The plastic shells of our robot need supports from the chassis up to the roof, six in each robot, so 7,200 a year.

Each stands on a machined boss, 17 mm across, with an M8 thread 18 mm deep. The shell's inner face lies 148.8 mm above the boss. An M5 screw comes down through the shell at each support; it reaches at most 14 mm below the shell's inner face and must find a thread there.

The support carries the shell's weight and now and then a hand that leans on it, say 300 N. The robot shakes on floor joints all day. Mechanics take the shells off for repairs, so the support must stay put when the upper screw is loosened.

Nothing here is heavily loaded: 300 N on a 12 mm hexagon is 2.4 MPa. What counts is a thread at each end, the right length, and a grip for a spanner.

Hexagon bar in 6061 gives the grip without milling. At 12 mm across flats it leaves 3.5 mm of wall round the M5 thread, and its corners, 13.9 mm apart, stay on the 17 mm boss.

The lathe turns an M8 stud, 14 mm long, on the lower end, with a relief under the shoulder so that the hexagon seats flat. The upper end is tapped M5, 14 mm deep. The body between them is 148.8 mm long.

The larger thread is below, so it can be tightened harder than the shell's screw and set with thread lock. It then stays in the chassis when the shell comes off.

CAD program (CadQuery, mm):

```python
"""Shell post."""

import math

import cadquery as cq

PITCH = {3: 0.5, 4: 0.7, 5: 0.8, 6: 1, 8: 1.25, 10: 1.5}
ROOF_Z = 210
SHELL_WALL = 3.2
FASCIA_TOP = {"front": 161, "rear": 190}
TAB_Z = {end: top - 21 for end, top in FASCIA_TOP.items()}
PAD_Z = 58
LOOP_Z = {"fixed": 160, "moving": 140}


def tap_drill(d):
    return round(d - PITCH[d] + 0.01, 1)


def tapped(wp, d, depth):
    """A blind tapped hole, drilled three pitches deeper than its thread."""
    return wp.cboreHole(tap_drill(d), d, depth, depth + 3 * PITCH[d])


def turned(profile):
    """A body of revolution about z, from (radius, z) corners."""
    return cq.Workplane("XZ").polyline(profile).close().revolve(360, (0, 0), (0, 1))


def stud_profile(d, length):
    """A threaded end below z = 0, with its relief under the shoulder."""
    root, relief = d / 2 - 0.7 * PITCH[d], 2 * PITCH[d]
    return [(0, -length), (root, -length), (d / 2, 0.7 * PITCH[d] - length), (d / 2, -relief), (root, -relief), (root, 0), (0, 0)]


POST_AF, POST_STUD, POST_TAP = 12, 14, 14
POST_LENGTHS = {"Shell post": ROOF_Z - SHELL_WALL - PAD_Z, "Cable post": LOOP_Z["fixed"] - PAD_Z, **{f"{end.title()} fascia post": z - PAD_Z for end, z in TAB_Z.items()}}
name = "Shell post"

part = (
    cq.Workplane("XY")
    .polygon(6, POST_AF / math.cos(math.pi / 6))
    .extrude(POST_LENGTHS[name])
    .union(turned(stud_profile(8, POST_STUD)))
)
result = tapped(part.faces(">Z").workplane(origin=(0, 0, 0)), 5, POST_TAP)
```
